Water must not get in between a motor's housing and the connector block on top of it. The part wanted here seals that joint.

The housing's top is flat. Measured from the block's centre, the block is 43 mm square, and four M3 screws pass through the joint at (±16, ±16). On the diagonals, 27.5 mm out, the block has four bare metal feet, 3 mm across. They must touch the housing, because they earth the block, and they hold the joint open at 1.2 mm. The block is hollow, and only its rim presses on the joint: 3 mm wide at the sides, and 1.3 mm between the hollow and each of its 3.4 mm screw holes. Inside the joint, the housing has cable fittings and a plug opening; the furthest reaches 17.4 mm from the centre.

Expect coolant spray, cutting oil and about 80 °C, with IP65 required. Yearly quantity: 12,000.

The feet fix the joint at 1.2 mm, so the sheet's thickness sets the squeeze. At 1.5 mm it is pressed by a fifth, enough to seal without being crushed, however hard the screws are pulled.

The outline follows the 43 mm block, but the corners are cut off square to the diagonals, 25.5 mm from the centre. That leaves 0.5 mm to the feet and 1.4 mm of rubber outside the screw holes. A gap of 0.2 mm, with 3.4 mm holes like the block's, would be too little to keep rubber from getting under the feet and breaking the earth path: gasket and block could each shift 0.2 mm on the screws, 0.4 mm in all, and the die's tolerance comes on top. The gasket's holes are therefore 3 mm, so that the screws centre it. Only the block's 0.2 mm remains, which leaves 0.3 mm for the die's tolerance. The 35 mm hole just clears the fittings inside and leaves 4 mm of rubber at the narrowest side, 3 mm of it under the block's rim. Between the screw holes and the opening there is 3.6 mm of rubber, 1.3 mm of it under the rim.

Nitrile stands the oil and the heat. The part is flat with plain edges, so a steel-rule die cuts it from sheet, and no mould is needed.

The part in build123d (millimetres):

```python
"""Block gasket."""

from build123d import *

SCREW_D = 3  # the holes have no play, so the screws centre the gasket
BLOCK = 43
GASKET_T = 1.5
GASKET_BORE = 35
BLOCK_FOOT_D, BLOCK_FOOT_AT = 3, 27.5  # bare feet, which limit the gasket's squeeze and earth the block
FOOT_GAP = 0.5  # keeps rubber from under the feet: 0.2 for the block's play on its screws, the rest for the die
PLUG_PITCH = 32


def pinwheel(x, y):
    return [(x, y), (-y, x), (-x, -y), (y, -x)]


PLUG_HOLES = pinwheel(PLUG_PITCH / 2, PLUG_PITCH / 2)

with BuildPart() as gasket:
    with BuildSketch():
        Rectangle(BLOCK, BLOCK)
        across = 2 * BLOCK_FOOT_AT - BLOCK_FOOT_D - 2 * FOOT_GAP
        Rectangle(across, across, rotation=45, mode=Mode.INTERSECT)
        Circle(GASKET_BORE / 2, mode=Mode.SUBTRACT)
        with Locations(*PLUG_HOLES):
            Circle(SCREW_D / 2, mode=Mode.SUBTRACT)
    extrude(amount=GASKET_T)

result = gasket.part
```
